- Holds a toy car's bumper beam against its nose beam, face to face; two pins share the work.
- Datum: the plane midway between the beams. Each beam starts 0.1 mm from it and ends at 7.9 mm.
- Each beam has a 4.9 mm through hole, with a counterbore 6.2 mm across and 0.8 mm deep at both ends.
- Nothing may stand out of the beams' outer faces.
- A child pushes it in and pulls it out by hand, many times, from either end.
- Load: light bumps at walking toy speed, under 0.1 m/s.
- 40,000 a year.

Both beams are alike, so the pin is symmetrical and cannot go in the wrong way round. It is 15.8 mm long and ends flush with the outer faces.

A 6.0 mm flange, 1.4 mm thick in all, hides in the two inner counterbores and sets the depth. The 4.7 mm body has 0.1 mm of room a side. At each end an oval lip, 5.5 mm at its widest, springs out into the far counterbore and catches by 0.3 mm. It is ramped at 45° on both sides; a square shoulder would hold better, but a child could not pull it out.

A 1 mm slit and a 3 mm bore leave two legs 0.85 mm thick. Each bends 0.3 mm over 6 mm: 3 × 0.9 × 0.3 / 6² = 2.3% strain, with 0.9 mm for half a leg's depth across the slit. Acetal springs back from that again and again. The mould's halves form the slits, and a core pin enters from each end.

CAD program (FreeCAD, mm):

```python
"""Pin."""

import math
import FreeCAD as App
import Part
from FreeCAD import Vector

PITCH = 8.0
GAP = 0.1  # each face stands this far inside the grid
DRAFT = 0.5
HOLE_D = 4.9
AXLE_D = 4.7
SLIT_W = 1.0
PIN_BORE = 3.0
PIN_LIP_D, PIN_LIP_RAMP = 5.5, 45  # the lip is ramped on both sides, so that a hand pulls the pin out again
PIN_FLANGE_D, PIN_FLANGE_L = 6.0, 0.7
PIN_SLIT_L = 6.4  # the legs bend 0.3 at 2.3% strain
LEAN = math.tan(math.radians(DRAFT))
Z = Vector(0, 0, 1)


def pin_half():
    """From the flange at z = 0 to a slit end whose lip springs out into the far counterbore. The lip is oval, so it is round once the legs are pinched."""
    tip = PITCH - GAP
    slope = math.tan(math.radians(PIN_LIP_RAMP))
    ramp = (PIN_LIP_D - AXLE_D) / 2 / slope
    lip = tip - ramp
    flange = Part.makeCylinder(PIN_FLANGE_D / 2, PIN_FLANGE_L)
    shaft = Part.makeCylinder(AXLE_D / 2, lip)

    # each leg carries one round end of the oval; the slit takes the straight middle
    crest = (HOLE_D - GAP) / 2
    y = PIN_LIP_D / 2 - crest
    back = ramp + GAP
    lower = Part.makeCone(crest - back * slope, crest, back, Vector(0, y, lip - back), Z, 180)
    upper = Part.makeCone(crest, crest - ramp * slope, ramp, Vector(0, y, lip), Z, 180)
    lips = [lower, upper]
    lips += [s.rotated(Vector(0, 0, 0), Z, 180) for s in (lower, upper)]
    half = flange.multiFuse([shaft] + lips).removeSplitter()

    half = half.cut(Part.makeCone(PIN_BORE / 2 - tip * LEAN, PIN_BORE / 2, tip))

    w = SLIT_W / 2
    end = tip - PIN_SLIT_L
    a = Vector(-PITCH, -w, PITCH)
    b = Vector(-PITCH, -w, end + w)
    c = Vector(-PITCH, w, end + w)
    d = Vector(-PITCH, w, PITCH)
    slit = Part.Wire([
        Part.LineSegment(a, b).toShape(),
        Part.Arc(b, Vector(-PITCH, 0, end), c).toShape(),
        Part.LineSegment(c, d).toShape(),
        Part.LineSegment(d, a).toShape(),
    ])
    return half.cut(Part.Face(slit).extrude(Vector(2 * PITCH, 0, 0)))


half = pin_half()
result = half.fuse(half.mirror(Vector(0, 0, 0), Z)).removeSplitter()
Part.show(result)
```
